- This piece stands over the speed controller of a camera car. It carries two rubbery buffers for the sprung camera deck, the socket of the battery connector, and a foam guard.
- The datum is the chassis floor under the controller's middle: x left, y rear, z up.
- Controller: 94 × 58 mm, and 48 mm high with its fan. The chassis walls stand at x = ±61 mm.
- Floor holes for M4 countersunk heads: x = ±52, y = -7 and 23 mm.
- Buffers: 25 × 20 mm, centred at x = ±43.5, y = -3, with their undersides at z = 108 mm. Each presses with up to 500 N.
- Socket: 26.5 × 13 mm and 24 mm long. Its mouth is centred at x = 16, y = 28.5, z = 146 mm, and leans 25° to the right.
- Foam guard: its flat front face lies at y = 41 mm.
- Above the buffers' seats, the deck sways back to y = 22 mm.
- Four 6 mm leads rise to the connector.
- 40 a year.

One printed PA12 piece replaces a stack of brackets here. Two legs, 8 mm thick, pass the controller with 1 mm to spare and take four thread-forming screws from below. A 22 × 68 mm window lightens each leg.

The top is 6 mm thick, with 14 mm fillets into the legs. A buffer overhangs its leg by 17 mm, so 500 × 17/25 × 8.5 = 2,890 N mm bends a strip 20 mm wide: 24 MPa even without the fillet, about half of what breaks printed PA12.

Behind the deck's sway a 6 mm wall rises to the socket's mouth. The socket lies against its front and the foam is bonded to its back. A cable tie holds the socket through slots in the wall, so it can be changed. With its mouth at y = 28.5 mm, the socket's front lies right at the limit of the deck's sway, 28.5 - 13/2 = 22 mm, and the tie's band, 1.2 mm thick, stands in the deck's way. So the wall stands 2 mm further back, with its front at y = 37 mm, and the deck clears the band by 2 - 1.2 = 0.8 mm. The connector's designer is asked to set the socket's mouth at y = 30.5 mm, and the foam guard's designer to set its front face at y = 43 mm; neither piece changes its shape. The tie's head goes at the socket's side, not on its front. The middle of the top is cut away for the leads, further on the left, where the socket's own two come down.

CAD program (build123d, mm):

```python
"""Link bridge. Stands over the speed controller, and carries the link's socket, the foam guard and the deck's rear buffers.

Drawn in the car's coordinates: the chassis floor under the controller's middle lies at (0, 83, 38).
"""

from build123d import *

CUT = Mode.SUBTRACT
X, Y, Z = Vector(1, 0, 0), Vector(0, 1, 0), Vector(0, 0, 1)
PILOT = 0.8  # hole for a thread-forming screw in nylon, as a part of its diameter
PLAY = 0.3  # between printed faces that move
PAN_Z = 34
PAN_T = 4
FLOOR = PAN_Z + PAN_T
EC8 = (24, 10.5)
EC8_WALL = 1.25
BRIDGE_X, BRIDGE_Y, BRIDGE_T = (48, 56), (70, 112), 6  # its legs
BRIDGE_SCREWS = [(x, y) for x in (-52, 52) for y in (76, 106)]
ISOLATOR_TRAVEL = 15
DECK, DECK_Z, PAN_AXIS_Y = (200, 240, 6), 171, -30
BUFFER = (25, 20, 20)
BUFFER_X = 43.5
BUFFER_GAP = 5
BUFFER_SEAT = DECK_Z - BUFFER_GAP - BUFFER[2]
SWAY_Y = PAN_AXIS_Y + DECK[1] / 2 + ISOLATOR_TRAVEL  # at the deck's height, nothing of the chassis may stand nearer to its rear edge
TIE_GAP = 2  # between the deck's sway and the socket's front, for the band of its tie
LINK = Pos(16, SWAY_Y + TIE_GAP + EC8[1] / 2 + EC8_WALL, 184) * Rot(0, -25, 0)  # the mouth of the battery connector's socket
LINK_TIE = (-15, 4.8, 1.2)
BRIDGE_WALL_Y = SWAY_Y + TIE_GAP + EC8[1] + 2 * EC8_WALL
GUARD_Y = BRIDGE_WALL_Y + BRIDGE_T


def rod(a, b, d, mode=Mode.ADD):
    """A round bar from a to b."""
    a, b = Vector(a), Vector(b)
    with Locations(Plane(a, z_dir=b - a)):
        Cylinder(d / 2, (b - a).length, align=(Align.CENTER, Align.CENTER, Align.MIN), mode=mode)


def bore(a, b, d):
    rod(a, b, d, CUT)


def block(x, y, z, mode=Mode.ADD, r=0, along=Axis.Z):
    """A box between limits; a single number stands for -n to n. r rounds the edges along one axis."""
    x, y, z = (sorted(v) if isinstance(v, tuple) else (-v, v) for v in (x, y, z))
    box = Solid.make_box(x[1] - x[0], y[1] - y[0], z[1] - z[0], Plane((x[0], y[0], z[0])))
    add(box.fillet(r, box.edges().filter_by(along)) if r else box, mode=mode)


def outline(points, r=0):
    """A polygon with rounded corners; a third number is that corner's own radius."""
    face = Face(Wire.make_polygon([p[:2] for p in points]))
    for p in points:
        if radius := p[2] if len(p) > 2 else r:
            face = face.fillet_2d(radius, [face.vertices().sort_by_distance(p[:2])[0]])
    return face


def prism(sketch, axis, start, end, mode=Mode.ADD):
    """Extrudes a sketch along "x" (drawn in y, z), "y" (drawn in x, z) or "z"."""
    plane, way = {"x": (Plane.YZ, X), "y": (Plane.XZ, Y), "z": (Plane.XY, Z)}[axis]
    extrude([Pos(way * start) * (plane * face) for face in sketch.faces()], amount=end - start, dir=way, mode=mode)


def tie_room(margin):
    """The section round which the socket's tie runs: the socket, and the wall behind it."""
    x, y = (size / 2 + EC8_WALL + margin for size in EC8)
    return outline([(-x, -y, 1 + EC8_WALL + margin), (x, -y, 5 + EC8_WALL + margin), (x, y + BRIDGE_T - 2), (-x, y + BRIDGE_T - 2)])


(inner, outer), (front, back), under = BRIDGE_X, BRIDGE_Y, BUFFER_SEAT - BRIDGE_T
with BuildPart() as part:
    prism(outline([(-outer, FLOOR), (-inner, FLOOR), (-inner, under, 14), (inner, under, 14), (inner, FLOOR), (outer, FLOOR), (outer, BUFFER_SEAT), (-outer, BUFFER_SEAT)]), "y", front, back)
    block(outer, (back, GUARD_Y), (under, BUFFER_SEAT))
    prism(outline([(-40, BUFFER_SEAT), (48, BUFFER_SEAT), (48, LINK.position.Z, 5), (0, LINK.position.Z, 5)]), "y", BRIDGE_WALL_Y, GUARD_Y)
    block(BUFFER_X - BUFFER[0] / 2, (front + 8, BRIDGE_WALL_Y), (under - 5, BUFFER_SEAT), CUT, r=3)  # the main leads' way
    block(outer, (front + 10, back - 10), (FLOOR + 18, under - 16), CUT, r=8, along=Axis.X)
    for x, y in BRIDGE_SCREWS:
        bore((x, y, FLOOR), (x, y, FLOOR + 14), 4 * PILOT)
    block((0, inner - 1), (front + 26, BRIDGE_WALL_Y), (under - 5, BUFFER_SEAT), CUT, r=3)
    z, width, t = LINK_TIE
    add(LINK * extrude(Pos(0, 0, z) * (tie_room(2) - tie_room(0)), width / 2 + PLAY, both=True, mode=Mode.PRIVATE), mode=CUT)  # the tie's way

result = part.part
```
